Please design the front of our baking oven's body, which frames the baking chamber and carries the controls. Datum is the body's centre on the front face: y runs toward the controls, z up.

- The chamber, 700 x 1,250 inside and centred at y -90, z 0, is welded on behind. Water on its floor must stay in; the lowest tray is 95 above that floor.
- The base lies at z -695. Top hinge and header stand on z 696. The door pulls that hinge sideways with 120 N.
- Corner posts have outer faces at y ±509. Side panels start 60.5 behind the front face, the roof 60 behind.
- Gasket pegs need 5 mm holes on a 738 x 1,288 rectangle round the chamber's centre, every 200: from z -600 to 600 on its sides, and from y -400 to 200 along its top and bottom.
- Controller: 92 square at (442, 430). Button: 22 at (442, 300). Main switch: (442, 190), M5 screws on a 48 square. Door switch: 20 at (350, 560).

It meets steam and detergent. We build 400 a year.

Steam, washing and a weld to the chamber call for 304. I use one 2 mm sheet, laser cut so that the chamber opening and all control holes come from a single set-up, then folded, welded to the chamber and passivated together with it, since the weld's heat would undo an earlier passivation.

Both sides and the top fold back by 60 mm. These flanges stiffen the sheet, give the posts a face to be welded to, and end where side panels and roof begin. The top flange also carries the upper hinge. The bottom edge stays flat and is welded to the base. The welds to posts, hinge, header and base come after the passivation, so their seams are cleaned and passivated again by hand.

The opening is 700 wide but only 1,235 high. The missing 15 mm is a sill that holds water on the chamber floor, and it stays well below the lowest tray. Corners have a radius of 12.

Twenty-two 5 mm holes take the gasket's pegs. Button and door switch get 0.3 mm of clearance, and the main switch a 12 mm hole for its shaft.

CAD program (FreeCAD, mm):

```python
"""Front frame."""

import math

import FreeCAD as App
import Part
from FreeCAD import Vector

HALF_W = 510
HALF_H = 695
SKIN = 1
PLATE = 2
INNER = HALF_W - SKIN
WRAP = 60
FRAME_TOP = HALF_H + 1
AXIS_Y = -90
CH_W = 700
CH_H = 1250
CH_R = 12
SILL = 15
GASKET_Y = (-470, 290)
GASKET_H = 1310
GASKET_W = 22
BARB_Y, BARB_Z = (GASKET_Y[0] + GASKET_W / 2, GASKET_Y[1] - GASKET_W / 2), (GASKET_H - GASKET_W) / 2
BARBS = [(y, z) for y in BARB_Y for z in range(-600, 601, 200)] + [(y, z) for y in range(-400, 201, 200) for z in (-BARB_Z, BARB_Z)]
CONTROL_Y, CONTROLLER_Z, BUTTON_Z, ISOLATOR_Z, CUTOUT, BUTTON_D, REED_D = 442, 430, 300, 190, 92, 22, 20
ISOLATOR_SCREWS = [(u, v) for u in (-24, 24) for v in (-24, 24)]
SENSOR = (350, 560)
CLEAR5 = 5.5


def holes(d, points):
    return [Part.makeCylinder(d / 2, PLATE, Vector(0, y, z), Vector(1, 0, 0)) for y, z in points]


def window(w, h, r, y, z):
    box = Part.makeBox(PLATE, w, h, Vector(0, y - w / 2, z - h / 2))
    corners = [e for e in box.Edges if abs(e.Vertexes[0].X - e.Vertexes[1].X) > PLATE / 2]
    return box.makeFillet(r, corners)


def section(points):
    """Closed face through (point, centre) pairs; a centre makes a quarter bend up to that point."""
    edges = []
    for (start, _), (end, centre) in zip(points, points[1:] + points[:1]):
        if centre is None:
            edges.append(Part.makeLine(start, end))
        else:
            middle = centre + (start - centre + end - centre) * math.sqrt(0.5)
            edges.append(Part.Arc(start, middle, end).toShape())
    return Part.Face(Part.Wire(edges))


b = 2 * PLATE
web_y, web_top = INNER - PLATE, FRAME_TOP - b
outer = INNER + PLATE

# web with the left and right flanges
right = Vector(b, -web_y, -HALF_H)
left = Vector(b, web_y, -HALF_H)
sides = section([
    (Vector(WRAP, -outer, -HALF_H), None),
    (Vector(b, -outer, -HALF_H), None),
    (Vector(0, -web_y, -HALF_H), right),
    (Vector(0, web_y, -HALF_H), None),
    (Vector(b, outer, -HALF_H), left),
    (Vector(WRAP, outer, -HALF_H), None),
    (Vector(WRAP, INNER, -HALF_H), None),
    (Vector(b, INNER, -HALF_H), None),
    (Vector(PLATE, web_y, -HALF_H), left),
    (Vector(PLATE, -web_y, -HALF_H), None),
    (Vector(b, -INNER, -HALF_H), right),
    (Vector(WRAP, -INNER, -HALF_H), None),
]).extrude(Vector(0, 0, HALF_H + web_top))

# web with the top flange, between the side bends
centre = Vector(b, -web_y, web_top)
top = section([
    (Vector(WRAP, -web_y, FRAME_TOP), None),
    (Vector(b, -web_y, FRAME_TOP), None),
    (Vector(0, -web_y, web_top), centre),
    (Vector(0, -web_y, -HALF_H), None),
    (Vector(PLATE, -web_y, -HALF_H), None),
    (Vector(PLATE, -web_y, web_top), None),
    (Vector(b, -web_y, FRAME_TOP - PLATE), centre),
    (Vector(WRAP, -web_y, FRAME_TOP - PLATE), None),
]).extrude(Vector(0, 2 * web_y, 0))

openings = [
    window(CH_W, CH_H - SILL, CH_R, AXIS_Y, SILL / 2),  # the sill keeps water on the floor for the drain
    window(CUTOUT, CUTOUT, 0.5, CONTROL_Y, CONTROLLER_Z),
    *holes(BUTTON_D + 0.3, [(CONTROL_Y, BUTTON_Z)]),
    *holes(REED_D + 0.3, [SENSOR]),
    *holes(12, [(CONTROL_Y, ISOLATOR_Z)]),
    *holes(CLEAR5, [(CONTROL_Y + u, ISOLATOR_Z + v) for u, v in ISOLATOR_SCREWS]),
    *holes(5, BARBS),
]

result = sides.fuse(top).removeSplitter().cut(openings).removeSplitter()
Part.show(result)
```
